The wing's upper skin is 0.5 mm plastic sheet and ripples between ribs 90 to 140 mm apart. Stiffen it from inside, for very little weight. One per aircraft, 120 a year.

Measure x from the middle and y forward. The leading edge runs straight from (125, 445) to (755, 81), the hinge line from (125, 114) to (755, −103). At 22, 50 and 80% of the way between them, the skin's outside is at z 27, 22 and 11 at the root and 14.5, 13 and 8.5 at the tip, straight along the span.

End ribs fill x 125 to 128 and 752 to 755. A spar cap 6 mm wide runs under the skin at 18%. A wooden strip lies along the hinge line and reaches 6.4 mm forward of it. The ribs between can be cut lower to suit. Air load at 4 g is about 350 Pa.

Stiffness against ripples comes from depth, not strength, since 350 Pa is little. A 2 mm layer of rigid foam bonded to the skin does it. With foam of 60 MPa modulus, the pair is about eleven times as stiff in bending as the 0.5 mm skin alone, and the liner weighs about 14 g at 60 kg/m³. A thicker plastic skin of that stiffness would be over 1.1 mm and add about 100 g.

The piece is cut flat and bent warm over a form, because the wing is curved along the chord and straight along the span.

It starts at 22% of the chord, which keeps it at least 4 mm behind the spar cap. It ends 7 mm ahead of the hinge line, just clear of the wooden strip, and 1.5 mm short of each end rib, so that those ribs bond straight to the skin.

CAD program (CadQuery, mm):

```python
"""Right upper liner."""

from math import radians, sqrt, tan
import cadquery as cq

ROOT_X, TIP_X = 125, 755
ROOT_LE, LE_SWEEP = 445, 30
ROOT_HINGE, HINGE_SWEEP = 114, 19
HINGE_HALF = 5.5  # half the wing's depth along the hinge line
ROOT_CROWN, TIP_CROWN = 82, 42  # amplitudes of the upper curve, which rises 27 and 15
WING_SKIN = 0.5
SEAM = 0.15
BOND = 0.19
ELEVON_CHORD = 55
EDGE_TOP = 2.0
PLY = 3
RIB_X = (ROOT_X, 216, 350, 480, 615, TIP_X - PLY)
LINER, LINER_FROM, LINER_END = 2, 0.22, 1.5  # rigid foam stiffens the skins from this share of the chord to the hinge spar, and ends so far from the end ribs
HINGE_SPAR = (6, 9.65, 10.1)  # width, and depth at its rear and front faces


def tand(angle):
    return tan(radians(angle))


REFLEX = (HINGE_HALF - EDGE_TOP) / ELEVON_CHORD  # slope of the elevon's top


def leading_y(x):
    return ROOT_LE - (x - ROOT_X) * tand(LE_SWEEP)


def hinge_y(x):
    return ROOT_HINGE - (x - ROOT_X) * tand(HINGE_SWEEP)


def crown(s, chord, amplitude, end, slope):
    """Height of a round-nosed section at the share s of its chord; it ends at that height and slope."""
    return sqrt(s) * (1 - s) * (amplitude * (1 - s) + (slope * chord + end) * s) + end * s


def wing(x, t):
    """A point of the right wing's top; t runs from the leading edge, 0, to the hinge line, 1."""
    s, chord = t * t, leading_y(x) - hinge_y(x)
    amplitude = ROOT_CROWN + (TIP_CROWN - ROOT_CROWN) * (x - ROOT_X) / (TIP_X - ROOT_X)
    return cq.Vector(x, leading_y(x) - s * chord, crown(s, chord, amplitude, HINGE_HALF, REFLEX))


def inside(x, t, depth):
    """The point of the section at x that lies depth under the surface."""
    point = wing(x, t)
    along = (wing(x, t + 1e-5) - point).normalized()
    normal = along.cross(wing(x + 0.01, t) - point).normalized()
    flat = cq.Vector(0, normal.y, normal.z if t else 0)
    return point - flat * (depth / flat.Length**2)


def section_curve(x, depth=0):
    """From the seam along the leading edge to the rear."""
    nose, *rest = [inside(x, k / 20, depth) for k in range(21)]
    points = [nose + cq.Vector(0, 0, SEAM / 2), *rest]
    return cq.Edge.makeSpline(points, parameters=list(range(len(points))))


def between(first, second):
    return cq.Wire.assembleEdges(
        [
            first,
            cq.Edge.makeLine(first.endPoint(), second.endPoint()),
            second,
            cq.Edge.makeLine(second.startPoint(), first.startPoint()),
        ]
    )


def layer_section(x, outer, inner):
    return between(section_curve(x, outer), section_curve(x, inner))


WING_BED = WING_SKIN + BOND / 2  # depth of what is bonded flat inside a wing skin


def wing_layer(outer=0, inner=WING_SKIN):
    sections = [layer_section(x, outer, inner) for x in (ROOT_X + SEAM / 2, TIP_X - SEAM / 2)]
    return cq.Workplane(obj=cq.Solid.makeLoft(sections, True))


def chord_y(x, share):
    return leading_y(x) - share * (leading_y(x) - hinge_y(x))


def liner_plan():
    inner, outer = RIB_X[0] + PLY + LINER_END, RIB_X[-1] - LINER_END
    return [*[(x, hinge_y(x) + HINGE_SPAR[0] + 1) for x in (inner, outer)], *[(x, chord_y(x, LINER_FROM)) for x in (outer, inner)]]


def make_right_upper_liner():
    return (
        cq.Workplane("XY")
        .polyline(liner_plan())
        .close()
        .extrude(40)
        .intersect(wing_layer(WING_BED, WING_BED + LINER))
    )


result = make_right_upper_liner()
```
